Inner frame that clamps a window pane into a folded cabinet door, and gives the door magnets something to hold. Datum: door centre, on the skin's inner face.

- Pane with its rubber edging: 304 x 776 mm. The rubber needs a clamped gap of 9 mm. The pane weighs 2.9 kg and must be held up from below.
- Window: 291 x 712 mm, corner radius 16.
- The door skin has 4.5 mm holes for M4 threads at x ±155, y ±120.5 and ±361.5. Only nuts may show outside.
- On each of these threads, between this frame and the skin, sits a steel spacer 6 mm across and 9 mm long.
- Magnets, 16 mm across and 18 N each, touch its inward face at y ±380, and at x 152.5 or −152.5 according to the door's hand.
- Room inside the door: x ±166, y ±391.
- Hot, steamy, wiped daily.
- 1,600 a year, for doors of both hands.

The magnets decide the material: 304 would not hold them, so this frame is 430 stainless, 1.52 mm thick. Using it as the strike saves a separate plate on every door.

It is laser cut and folded into a shallow tray of 330 x 779 mm, with the window cut out. The lips stand 10.52 mm high, so 9 mm remains inside. They and the spacers on the studs stop on the door skin and set the rubber's squeeze, however hard the nuts are tightened; without the spacers, the nuts would bend the sheet onto the rubber. Inside, the lips are 776 mm apart, so the pane in its edging stands on the lower one. Sideways it is held by the spacers, which leave 304 mm between them.

Eight 4 mm holes take pressed-in M4 studs, whose threads pass out through the door. The metal beside the window is 19.5 mm wide and that above and below 33.5 mm, which gives the magnets a landing in each corner. The frame is symmetrical and suits either hand.

The model, in FreeCAD:

```python
"""Retainer. Its lips and the spacers on its studs stop on the door skin and set the gasket's squeeze; it is also the magnets' strike.

z = 0 is the face that the magnets touch, 10.52 mm inward from the door skin; z runs outward, to the skin."""

import FreeCAD as App
import Part
from FreeCAD import Vector

T = 1.52
SEAM = 0.4  # left open between the flanges at a folded corner
WINDOW_W, WINDOW_H, WINDOW_R = 291, 712, 16
GLAZING = 9
STUD_X, STUD_PITCH = 155, 241
DOOR_STUDS = [(x, (k - 1.5) * STUD_PITCH) for x in (-STUD_X, STUD_X) for k in range(4)]
RETAINER_W = 330
RETAINER_H = 779


def block(length, width, height, x=0, y=0, z=0):
    """A box that stands on z, centred on (x, y)."""
    return Part.makeBox(length, width, height, Vector(x - length / 2, y - width / 2, z))


def trough(length, width, height, radius, z=0):
    """A block on z with its two bottom edges along Y rounded."""
    body = block(length, width, height, z=z)
    edges = [
        e
        for e in body.Edges
        if abs(e.CenterOfMass.z - z) < 0.001 and abs(e.CenterOfMass.x) > 0.001
    ]
    return body.makeFillet(radius, edges)


def channel(length, width, height, t):
    """A folded sheet on z = 0, with a flange at each end of its length."""
    inside = trough(length - 2 * t, width, height, t, z=t)
    return trough(length, width, height, 2 * t).cut(inside)


def tray(length, width, height, t):
    """A pan on z = 0 with four flanges that close at the corners."""
    x, y, bend = length / 2, width / 2, 2 * t
    side_flanges = [
        block(t, width - 2 * (t + SEAM), height - bend, x=cx, z=bend)
        for cx in (t / 2 - x, x - t / 2)
    ]
    end_flanges = [
        block(length, t, height - bend, y=cy, z=bend)
        for cy in (t / 2 - y, y - t / 2)
    ]
    along = channel(length, width - 2 * bend, height, t)
    across = channel(width, length - 2 * bend, height, t).rotated(Vector(0, 0, 0), Vector(0, 0, 1), 90)
    return along.fuse(across).multiFuse(side_flanges + end_flanges).removeSplitter()


def holes(d, places, depth=12):
    """Cutters for a round hole, as deep both ways, at each place."""
    return [Part.makeCylinder(d / 2, 2 * depth, Vector(x, y, -depth)) for x, y in places]


window = block(WINDOW_W, WINDOW_H, T)
window = window.makeFillet(
    WINDOW_R, [e for e in window.Edges if abs(e.CenterOfMass.z - T / 2) < 0.001]
)

result = tray(RETAINER_W, RETAINER_H, GLAZING + T, T).cut(window).cut(holes(4, DOOR_STUDS))
Part.show(result)
```
